A welding positioner's L-shaped arm hangs from a horizontal tilt axis and carries a turntable. Design one side wall of its welded box. The datum is where the tilt axis meets the arm's mounting face; distances run outward from it and up.

- The turntable's axis is vertical, 900 mm out. The box ends round it at 230 mm radius, up to a 118 mm wide flat nose plate.
- The beam's top is at -163 mm and its underside at -383 mm. The upright reaches +225 mm.
- Plates 444 mm wide fit between the two walls, whose outer faces are 460 mm apart.
- This wall's share of the bending moment is 2.6 kNm, 282 mm out.
- Covers screw on with M6: threads at (51, 7), (144, 7), (251, -368), (517, -368) and (783, -368); clearance holes at (180.5, -117) and (221.4, -161).
- 60 a year.

Cutting the whole L from one plate avoids a joint at the knee, where upright and beam meet. The wall is 7.94 mm S235, laser cut, with its far end rolled through about 75° to carry the side round the turntable to the nose plate.

At the knee the beam is 220 mm deep. This wall alone has a modulus of 7.94 x 220² / 6 = 64,000 mm³, so 2.6 kNm gives about 40 MPa. The plates between the walls bring that down. The inner corner is filled by a slope, whose foot is rounded to 25 mm so that the stress does not gather in a sharp notch. The slope's upper corner, at (186, -60), turns inward too, and left sharp it would be such a notch. It is rounded to 5 mm. That round runs 5 x tan 21.5° = 1.97 mm up the upright; a larger radius would foul the cover that begins 2 mm above the corner.

The heel has a 170 mm radius, large enough for the arm's back and floor to be one rolled plate that follows it. The upright tapers toward its top, where it carries little.

The holes beside the slope are 7 mm, wide enough to allow for what the weldment and the folded cover are off.

CAD program (OpenSCAD, mm):

```openscad
// Arm side far, at +y. The brief's datum is at x = 120, z = 905; x runs outward, z up, and y = 0 is midway between the walls.

$fn = 96;
eps = 0.01;

T8 = 7.94;
COARSE_M6 = 7;  // ISO 273, where a hole is cut before a fold
TABLE_X = 1020;
ARM_BACK = 120;
ARM_FRONT = 306;
ARM_HALF = 230;
ARM_Z0 = 522;
ARM_Z1 = 742;
HEEL_R = 170;
ARM_IN = ARM_HALF - T8;
SLOPE_Z = 845;
SLOPE_X = 402;
SLOPE = atan2(SLOPE_Z - ARM_Z1, SLOPE_X - ARM_FRONT);
// under the hood
UPRIGHT_SHOULDER = 935;
UPRIGHT_TOP = 1130;
UPRIGHT_CAP = 70;
KNEE_R = 25;  // in the sides, at the foot of the slope
SLOPE_TOP_R = 5;  // at its upper corner; a larger one would foul the cover that begins 2 above
NOSE_FLAT = 222;
NOSE_HALF = sqrt(pow(ARM_IN, 2) - pow(NOSE_FLAT - T8, 2));
NOSE_ARC = acos(NOSE_HALF / ARM_IN);
NOSE_STEPS = 90;
SLOPE_SCREWS = [for (a = [38, 98])
    [ARM_FRONT + a * cos(SLOPE) - 43 * sin(SLOPE), SLOPE_Z - a * sin(SLOPE) - 43 * cos(SLOPE)]];
HOOD_SCREWS = [[171, 912], [264, 912]];
BELLY_SCREWS = [for (x = [371, 637, 903]) [x, 537]];

function xy(p) = [p[0], p[1]];
function unit(v) = v / norm(v);

// The arc of radius r that rounds corner q between its neighbours p and n.
function corner_arc(p, q, n, r, steps = 90) =
    let (
        u = unit(p - q),
        v = unit(n - q),
        half = acos(u * v) / 2,
        centre = q + unit(u + v) * r / sin(half),
        start = q + u * r / tan(half) - centre,
        a0 = atan2(start[1], start[0]),
        sweep = (cross(-u, v) > 0 ? 1 : -1) * (180 - 2 * half)
    )
    [for (i = [0 : steps])
        let (a = a0 + sweep * i / steps)
        centre + r * [cos(a), sin(a)]];

// A polygon; a third number rounds its corner.
module outline(points) {
    count = len(points);
    polygon([for (i = [0 : count - 1])
        let (p = points[i])
        each len(p) > 2
            ? corner_arc(xy(points[(i + count - 1) % count]), xy(p), xy(points[(i + 1) % count]), p[2])
            : [p]]);
}

// Sketch axes x and z, extruded from y towards -y.
module along(y, depth) {
    translate([0, y, 0])
        rotate([90, 0, 0])
            linear_extrude(depth)
                children();
}

// Holes through the side.
module drill(spots, d) {
    along(ARM_HALF + eps, T8 + 2 * eps)
        for (p = spots)
            translate(p)
                circle(d = d);
}

function nose_point(r, i) =
    let (a = 90 - NOSE_ARC * i / NOSE_STEPS)
    [TABLE_X + r * cos(a), r * sin(a)];

// The sheet seen from above, with the rolled nose.
module sheet_plan() {
    polygon(concat(
        [[ARM_BACK - eps, ARM_HALF]],
        [for (i = [0 : NOSE_STEPS]) nose_point(ARM_HALF, i)],
        [for (i = [NOSE_STEPS : -1 : 0]) nose_point(ARM_IN, i)],
        [[ARM_BACK - eps, ARM_IN]]
    ));
}

// The side's outline, running on past the end of the nose.
profile = [
    [ARM_BACK, ARM_Z0, HEEL_R],
    [TABLE_X + ARM_HALF, ARM_Z0],
    [TABLE_X + ARM_HALF, ARM_Z1],
    [SLOPE_X, ARM_Z1, KNEE_R],
    [ARM_FRONT, SLOPE_Z, SLOPE_TOP_R],
    [ARM_FRONT, UPRIGHT_SHOULDER],
    [ARM_BACK + UPRIGHT_CAP, UPRIGHT_TOP],
    [ARM_BACK, UPRIGHT_TOP]
];

module arm_side_far() {
    difference() {
        intersection() {
            translate([0, 0, ARM_Z0 - eps])
                linear_extrude(UPRIGHT_TOP - ARM_Z0 + 2 * eps)
                    sheet_plan();
            along(ARM_HALF + eps, ARM_HALF + eps)
                outline(profile);
        }
        drill(concat(HOOD_SCREWS, BELLY_SCREWS), 6);
        drill(SLOPE_SCREWS, COARSE_M6);
    }
}

arm_side_far();
```
